- Closes the opening in an oven door's inner sheet through which the latch is fitted, and backs the sliding bolt.
- Datum: axis of the lower of two guide posts; the upper is 72 mm above it.
- Posts: they end level with the front of the inner sheet, which is 1.5 mm thick. Each takes an M4 screw with an 8 mm head.
- Opening: from 31 mm below the datum to 31 mm above the upper post. Sideways it runs from 13 mm on the window's side to the door's side wall at 21.5 mm.
- Bolt: slides on nylon washers, 16 mm across, that lie round the posts against this part.
- A hard pull on the closed door presses the lower washer against this part with 550 N.
- Warm, dry air; must come off for service. 300 wanted a year.

This is more than a lid, because the bolt leans on it. The washer's 550 N acts on a ring about 12 mm across, while the screw head holds the plate at 8 mm. Round the head the plate carries 550 x 2 / (π x 8) = 44 N mm per millimetre. At 2 mm thick that is 66 MPa, comfortable for plain DC01 sheet.

The plate is flat, 34 x 133 mm, and lies in the opening with 0.5 mm to spare at top, bottom and the side wall. It stands only 0.5 mm proud of the sheet around it.

Two 4.8 mm holes for the M4 screws are its only features. The same screws hold posts, washers and cover, so two screws open the latch for service. Laser cutting finishes the shape without a bend, and powder coat matches the door.

The part in OpenSCAD (millimetres):

```openscad
// Latch cover, drawn in its place in the door: x runs from the window's middle
// toward the side wall, y from the door's outer face toward the oven, z up from
// the window's middle. The lower post's axis, the brief's datum, is at x = 312, z = 46.

$fn = 96;

HALF = 335;
T = 1.5;
INSIDE = HALF - T;
CLEAR = 4.8;
DOOR_D = 70;
LINER_Y = DOOR_D - T;
RETAINER = 297;
LINER_IN = RETAINER + 2;
GUIDE_Z = [46, 118];
LATCH_COVER_Z = [15, 149];
LATCH_COVER_T = 2;
KEEPER_X = 312;
eps = 0.1;

module block(x, y, z) {
    translate([x[0], y[0], z[0]])
        cube([x[1] - x[0], y[1] - y[0], z[1] - z[0]]);
}

// Holes under fasteners.
module holes(d) {
    for (z = GUIDE_Z)
        translate([KEEPER_X, LINER_Y - eps, z])
            rotate([-90, 0, 0])
                cylinder(d = d, h = LATCH_COVER_T + 2 * eps);
}

module cover() {
    difference() {
        block([LINER_IN, INSIDE - 0.5],
              [LINER_Y, LINER_Y + LATCH_COVER_T],
              [LATCH_COVER_Z[0] + 0.5, LATCH_COVER_Z[1] - 0.5]);
        holes(CLEAR);
    }
}

cover();
```
